- 50,000 a year, for a cheap bench rack. This plate is the floor on which 50 test tubes stand.
- Tubes: round bottoms, 15.2 to 16 mm in diameter, on a grid of 10 at 22.2 mm by 5 at 21 mm, centred. They must centre themselves, stay visible and let spills drain.
- Datum: the plate's top face, 13.5 mm above the bench.
- End frames: inner faces 234 mm apart, 110 mm wide, with grooves 4.5 mm deep whose floors lie 4.25 mm below datum.
- Two lugs per groove, 31 to 53 mm either side of mid-width, have tops 2 mm below datum, falling to 2.3 mm over their inner 8 mm. They fill the first 2.25 mm of the groove's depth at their inner ends and less further out.
- A central bump on each floor rises to 3.2 mm below datum, 2 mm wide on top, with 45 degree flanks. The roof leaves 1.1 mm above datum there. Over the last 2 mm at either end of the groove it closes to 0.05 mm at the back, and so holds the plate's corners down while the middle bows over the bump.
- The plate slides in from the rear, stops flush, clicks, and comes out by hand.
- Loads: 18 N spread evenly, with at most 3 mm of sag; 50 N pulling the frames apart.
- Washed in detergent and dilute bleach.

Sag governs this plate: 18 N over a span of about 236 mm, with 3 mm allowed. Clear polystyrene is stiff and cheap and shows the tubes; injection moulding forms seats, ribs and ends in one shot.

The deck is 2 mm, to sit on the lugs with its top at datum. Four ribs, 7 mm deep, run between the rows and bring sag to about 1.4 mm; 3 mm ribs would give about 6 mm. They end 4.5 mm above the bench and ramp out 1 mm short of the frames.

Each end turns down as a 2 mm hook behind the lugs. With 25 N on each lug and 5 mm of hook carrying it, stress is about 16 MPa. A notch 0.8 mm deep drops over the bump, so the plate rests unbent. The nose tapers to 0.6 mm to find its way in, and a 2 mm rear border stops on the lugs.

Seats are 8 mm holes countersunk to 11 mm: they centre a round bottom, and drain once the tube is lifted.

CAD program (build123d, mm):

```python
"""Seat plate."""

from math import radians, tan
from build123d import *

LENGTH = 250
WIDTH = 110
DRAFT = 1
RAMP = 25  # slope of rib ends and hook noses
PLAY = 0.25  # of a hook behind its lug and over the groove's floor
LEAD_IN = 0.5  # on the plate's corners and under hook noses
ROOT_R = 0.5  # at the roots of ribs and hooks
COLUMNS, ROWS = 10, 5
PITCH_X, PITCH_Y = 22.2, 21
SEAT_D, SEAT_BEVEL = 8, 1.5
FRAME_T = 8
GROOVE_D = 4.5
CATCH = 0.8  # the notch's depth
DETENT_L, DETENT_H, FLANK = 5, 1.5, 45
DECK = 2
BORDER_H = 2  # ribs on the long edges; the hooks are as high
HOOK_W = 2
NOSE_W = 0.6  # the taper catches 1.4 at the far lug, where a loose frame can stray 0.9
STOP_W = 2  # the rear border
RIB_L = 232
RIB_W = 1.5
SEAT_RIB_H = 7  # fifty full tubes sag the seat plate by 1.4
INNER_X = LENGTH / 2 - FRAME_T
PLATE_L, PLATE_H = 2 * (INNER_X + GROOVE_D) - PLAY, DECK + BORDER_H
ON_BASE, FROM_TOP = (Align.CENTER, Align.MIN), (Align.CENTER, Align.MAX)
hole_d = SEAT_D
bevel = SEAT_BEVEL
rib_h = SEAT_RIB_H

with BuildPart() as plate:
    with BuildSketch():
        RectangleRounded(PLATE_L, WIDTH, LEAD_IN)
    extrude(amount=-PLATE_H)

    # The hollow underside leaves a hook with a tapered nose at each end, and the rear border as the stop
    with BuildSketch(Plane.XY.offset(-DECK)), Locations((0, -WIDTH / 2)):
        Rectangle(PLATE_L - 2 * HOOK_W, WIDTH - STOP_W, align=ON_BASE)
        Trapezoid(PLATE_L - 2 * NOSE_W, (HOOK_W - NOSE_W) / tan(radians(RAMP)), 90 - RAMP, align=ON_BASE)
    extrude(amount=-BORDER_H, mode=Mode.SUBTRACT)

    # The front border and the ribs between the rows run out short of the frames
    ribs = [((RIB_W - WIDTH) / 2, BORDER_H)]
    ribs += [((row - ROWS / 2) * PITCH_Y, rib_h) for row in range(1, ROWS)]
    for y, height in ribs:
        with BuildSketch(Plane.XZ.offset(-y)):
            with Locations((0, -DECK - height / 2)):
                Trapezoid(RIB_L, height, RAMP, rotation=180)
        extrude(amount=RIB_W / 2, both=True)

    with GridLocations(PITCH_X, PITCH_Y, COLUMNS, ROWS):
        CounterSinkHole(hole_d / 2, hole_d / 2 + bevel, counter_sink_angle=90)
    walls = plate.faces().filter_by(lambda face: abs(face.normal_at().Z) < 0.01)
    draft(walls, -Plane.XY, DRAFT)

    # Ribs and hooks are rounded at the root
    underside = plate.faces().filter_by(Plane.XY).sort_by(Axis.Z)[-2]
    roots = underside.edges().filter_by(GeomType.LINE).filter_by_position(Axis.Y, RIB_W / 2 - WIDTH / 2, WIDTH / 2)
    fillet(roots, ROOT_R)

    # Each hook has the detent's notch in its middle, and a lead-in under its nose
    with BuildSketch(Plane.YZ.offset(INNER_X)):
        with Locations((0, CATCH - PLATE_H)):
            Trapezoid(DETENT_L, DETENT_H, FLANK, align=FROM_TOP)
        with Locations((-WIDTH / 2, -PLATE_H)):
            RegularPolygon(LEAD_IN, 4)
    notches = extrude(amount=GROOVE_D, mode=Mode.SUBTRACT)
    mirror(notches, Plane.YZ, mode=Mode.SUBTRACT)

result = plate.part
```
